Neighbouring 12 V batteries in a 72 V pack are joined in series by short links, four in each machine and 240 a year. The two terminals to be joined stand 28 mm apart, with their tops level. Each is a post 12 mm in diameter with an M5 thread, 12 mm deep. Current comes in pulses of up to 110 A, with an effective value of 30 A at the busiest rate of work. An insulating cover lies 10 mm above the terminals' tops, and screw head, washer and link must all fit beneath it. The housing is ventilated but damp, and holds traces of battery gas.

Copper keeps a short link cool and small. A flat strip, 42 x 14 mm with round ends, covers both 12 mm posts fully. At 2 mm thick its weakest section, beside a screw hole, is (14 - 5.5) x 2 = 17 mm². That means 6.5 A/mm² at the 110 A peak and 1.8 A/mm² in effect.

The thickness also suits the height: link, a 1.2 mm spring washer and a 5 mm screw head make 8.2 mm of the 10 mm available.

The holes are 5.5 mm at 28 mm pitch, which leaves some play for batteries that don't stand exactly in place. The link is laser-cut, so a few hundred a year need no tool. It is then tumbled, because a burr would hold it off the post, and tinned against the damp and battery gas.

CAD program (CadQuery, mm):

```python
"""Battery link."""

import cadquery as cq

CLEAR = {3: 3.4, 4: 4.5, 5: 5.5, 6: 6.6, 8: 9, 10: 11, 12: 13.5, 16: 17.5}  # ISO 273 medium
BATTERY_GAP = 1
POST_IN = 13.5
LINK_W = 14
LINK_T = 2
POST_X = BATTERY_GAP / 2 + POST_IN
LINK_PITCH = 2 * POST_X

result = (
    cq.Workplane("XY")
    .slot2D(LINK_PITCH + LINK_W, LINK_W)
    .pushPoints([(-POST_X, 0), (POST_X, 0)])
    .circle(CLEAR[5] / 2)
    .extrude(LINK_T)
)
```
